The axle of a small tractor, with its worm wheel on it, goes into the gearbox through a 46 H7 bore. Something must then carry the axle's outer bearing there. All distances run from the housing's machined face round that bore.

1. Bearing: sealed on both sides, 42 outside, 12 wide, from 0 to 12 outward. A spacer of 26 turns with the axle behind it.
2. The worm wheel's edge lies 10 inward.
3. Three M4 threads in the face, on a radius of 26.5, at 20, 160 and 270 degrees from horizontal.
4. A clutch turns outside: a 36 boss from 13.5 outward, and a 90 plate from 21 outward.
5. Bearing load, at the axle's full 20 N m: 1000 N radial, 300 N inward.
6. 200 a year, in dusty shops.

Every surface that matters is round and on one axis, so I turn the cap from aluminium bar, with the spigot and bearing seat kept concentric. The loads are small for either.

The spigot is 45.96 and 6 long. It centres the cap in the 46 bore and stops 4 short of the worm wheel. The bearing sits in a 42 bore as deep as the bearing is wide, so the outer face ends at 12, clear of the clutch's boss. Behind it the bore drops to 34. That leaves a 4 mm shoulder for the 300 N and still clears the turning spacer by 4 all round.

The flange is 62 across, just enough to carry the 7 mm screw heads. These stand 4 high and leave 5 to the clutch plate. The three clearance holes are drilled in a jig.

The model, in build123d:

```python
"""Axle cap."""

import functools
import math
from collections import namedtuple
from build123d import *

WORM_PLAY = 0.2
PITCH = {2.5: 0.45, 3: 0.5, 4: 0.7, 5: 0.8, 6: 1, 8: 1.25, 10: 1.5, 12: 1.75, 16: 2, 20: 1.5}
CLEAR = {2.5: 2.9, 3: 3.4, 4: 4.5, 5: 5.5, 6: 6.6, 8: 9, 10: 10.5, 12: 13}
KEY = {3: (1.8, 1.4), 4: (2.5, 1.8), 6: (3.5, 2.8)}  # DIN 6885 A: depth in the shaft, depth in the hub
X, Y, Z = (1, 0, 0), (0, 1, 0), (0, 0, 1)


def at(point, axis=Z, turn=0, x=None):
    """A place whose z is axis."""
    return Location(Plane(point, x or (Y if axis[0] else X), axis)) * Rot(0, 0, turn)


def polar(r, angles):
    return [(r * math.cos(math.radians(a)), r * math.sin(math.radians(a))) for a in angles]


def outline(points, plane=Plane.XY):
    """A closed outline through (a, b), or (a, b, radius) at a rounded corner."""
    with BuildSketch(plane) as sketch:
        with BuildLine():
            Polyline(*[p[:2] for p in points], close=True)
        make_face()
        for a, b, r in (p for p in points if len(p) > 2):
            fillet(sketch.vertices().sort_by_distance((a, b, 0))[0], r)
    return sketch.sketch


def disc(d, centre=(0, 0), plane=Plane.XY):
    with BuildSketch(plane) as sketch:
        with Locations(centre):
            Circle(d / 2)
    return sketch.sketch


def plane_z(z):
    return Plane.XY.offset(z)


def stepped(z, steps, bore=(), chamfer=0.5):
    """Half section (r, z) of a turned piece from z on. steps and bore: (diameter, where it ends), or for a cone (first diameter, last diameter, where it ends)."""
    def chain(rows, side):
        points, start = [], z
        for *d, end in rows:
            points += [p for p in ((d[0] / 2, start), (d[-1] / 2, end)) if p not in points[-1:]]
            start = end
        (r0, z0), (r1, z1) = points[0], points[-1]
        first = [(r0 - side * chamfer, z0), (r0, z0 + chamfer)] if r0 and chamfer else points[:1]
        last = [(r1, z1 - chamfer), (r1 - side * chamfer, z1)] if r1 and chamfer else points[-1:]
        return first + points[1:-1] + last
    return chain(steps, 1) + chain(bore or [(0, steps[-1][1])], -1)[::-1]


def half_section(points):
    return outline(points, Plane.XZ)


Bore = namedtuple("Bore", "kind at axis d depth through")
LEAD_INS = {"ream": 0.4, "bore": 0.4, "funnel": 1.5}


def holes(kind, points, axis, d, depth, through=False):
    """kind: drill, flat (flat floor), funnel (countersunk), tap, fine (a fine thread, right through), ream or bore (both H7, with a lead-in)."""
    return [Bore(kind, tuple(p), axis, d, depth, through) for p in points]


def core_size(d):
    return round(round((d - PITCH[d]) / 0.1 + 0.01) * 0.1, 1)


def hole_body(h):
    r, mouth = h.d / 2, LEAD_INS.get(h.kind)
    wall = [(r + mouth, 0), (r, -mouth), (r, -h.depth)] if mouth else [(r, 0), (r, -h.depth)]
    if not h.through and h.kind == "tap":
        wall += [(core_size(h.d) / 2, -h.depth), (core_size(h.d) / 2, -h.depth - 2 * PITCH[h.d])]
    if not h.through and h.kind == "ream":
        wall += [(r - 0.1, -h.depth), (r - 0.1, -h.depth - 1)]
    point = 0 if h.through or h.kind in ("flat", "bore") else 0.36 * wall[-1][0]
    with BuildPart() as body:
        revolve(half_section([(0, 0), *wall, (0, wall[-1][1] - point)]), Axis.Z)
    return at(h.at, h.axis) * body.part


def cut_holes(rows):
    for h in rows:
        add(hole_body(h), mode=Mode.SUBTRACT)


def cut_keyways(rows):
    for k in rows:
        deep = KEY[k.w][0]
        with BuildSketch(Plane((k.side * (k.d / 2 - deep), 0, k.z), Z, (k.side, 0, 0)), mode=Mode.PRIVATE) as slot:
            SlotOverall(k.length, k.w)
        extrude(slot.sketch, deep + k.shoulder + 0.1, mode=Mode.SUBTRACT)


def pitch_d(s):
    return s.m * s.z / math.cos(math.radians(s.helix))


def worm_d(s):
    """Tip, pitch and root diameter of a stage's worm."""
    d = 2 * s.centres - pitch_d(s)
    return round(d + 2 * s.m - 0.1, 1), d, d - 2.5 * s.m


def lead(s):
    return s.starts * math.pi * s.m / math.cos(math.radians(s.helix))


def groove_floor(s):
    return lead(s) / s.starts / 2 + WORM_PLAY - 2.5 * s.m * math.tan(math.radians(20))


@functools.cache
def worm_thread(s, hand=1):
    """A stage's worm about z = 0, where a groove lies on +x."""
    tip, _, root = worm_d(s)
    floor, over = groove_floor(s) / 2, tip / 2 + 0.2
    mouth = floor + (over - root / 2) * math.tan(math.radians(20))
    section = half_section([(root / 2, -floor), (over, -mouth), (over, mouth), (root / 2, floor)]).face()
    groove = Solid.sweep(section, Wire(Helix(lead(s), lead(s), tip / 2, lefthand=hand < 0, mode=Mode.PRIVATE).edges()), is_frenet=True)
    body = Rot(0, 0, 37) * Solid.make_cylinder(tip / 2, s.length, plane_z(-s.length / 2))
    step = lead(s) / s.starts
    count = math.ceil((s.length / 2 + mouth) / step)
    for k in range(1 - count - s.starts, count):
        body = body.cut(Pos(0, 0, k * step) * groove)
    return body.solid()


def cut_worms(rows):
    for w in rows:
        extrude(disc(worm_d(w.stage)[0] + 1, plane=plane_z(w.z - w.stage.length / 2)), w.stage.length, mode=Mode.SUBTRACT)
        add(Pos(0, 0, w.z) * worm_thread(w.stage, w.hand))


def flat_points(points, z):
    return [(a, b, z) for a, b in points]


AXLE_CAP_SCREWS = polar(26.5, (20, 160, 270))
AXLE_CAP = stepped(-6, [(45.96, 0), (62, 12)], [(34, 0), (42, 12)])
AXLE_CAP_HOLES = holes("drill", flat_points(AXLE_CAP_SCREWS, 12), Z, CLEAR[4], 12, True)
profile = AXLE_CAP
bores = AXLE_CAP_HOLES
keyways = ()
worms = ()

with BuildPart() as piece:
    revolve(half_section(profile), Axis.Z)
    cut_worms(worms)
    cut_keyways(keyways)
    cut_holes(bores)

result = piece.part
```
